- Closes the wiring opening in the back of a connector housing; taken off for service.
- Datum: midway between the housing's two M2.5 threads, which lie 8.5 above and below it.
- Housing back: flat, 53 long and 26 high. It reaches 26.5 from datum each way lengthwise and 13 up and down.
- Opening: round, 20 across, centred 14 from datum along the length.
- Second hole to cover: the M3 thread of the housing's earth screw comes out through the back, 8 from datum on the side away from the opening and 3 below it. The screw ends 2.2 short of the surface.
- Earth: the housing is earthed and also carries the leads of a 600 V motor. The lid is bonded to it through its two screws.
- The housing moves with a carriage, and hands and cloths brush past, so nothing may catch.
- Wiped with isopropanol; no pressure or water to hold out.
- Quantity: 400 a year.

A flat plate is enough, because there is nothing to seal against but dust and fingers. I cut it by laser from 2 mm 5052 and anodise it black, all but the two countersinks. These are masked, so that the screws seat on bare metal and bond the lid to the housing.

Two millimetres is thick enough to sink the M2.5 heads. Each countersink is 5.6 across and about 1.35 deep, so the heads end flush and no cloth catches on them. On a square rim it still could: the lid stands 2 proud of the housing, and the laser leaves its edge sharp. So I break the outer edge by 0.5 all round before anodising, which leaves 0.7 of flat beside each countersink.

The lid is 52 × 25 with 1 mm corners, 0.5 inside the housing's edges all round. It covers the whole back rather than the opening alone, which leaves one plain surface to wipe. Past the opening it overlaps by 2 at the end and 2.5 above and below.

Both screws sit on its middle line, so it fits either way round.

The model, in OpenSCAD:

```openscad
// Arm lid.

$fn = 96;

SHEET = 2;
CLEAR = 2.9;  // clearance hole for M2.5
SINK = 5.6;   // countersink for M2.5

LID_L = 52;
LID_H = 25;
LID_R = 1;
EDGE = 0.5;   // break of the outer edge, so that no cloth catches
LID_ZS = [-8.5, 8.5];

eps = 0.01;

// Through hole with a 90 degree countersink, its mouth at z = 0.
module countersink_hole(d, sink_d, depth) {
    r = d / 2;
    sink_r = sink_d / 2;
    rotate_extrude()
        polygon([
            [0, -depth - eps],
            [r, -depth - eps],
            [r, r - sink_r],
            [sink_r + eps, eps],
            [0, eps]
        ]);
}

module lid() {
    difference() {
        hull()  // full size on the housing, smaller by the break outside
            for (inset = [0, EDGE])
                linear_extrude(SHEET - EDGE + inset)
                    offset(r = LID_R - inset)
                        square([LID_L - 2 * LID_R, LID_H - 2 * LID_R], center = true);
        for (y = LID_ZS)
            translate([0, y, SHEET])
                countersink_hole(CLEAR, SINK, SHEET);
    }
}

lid();
```
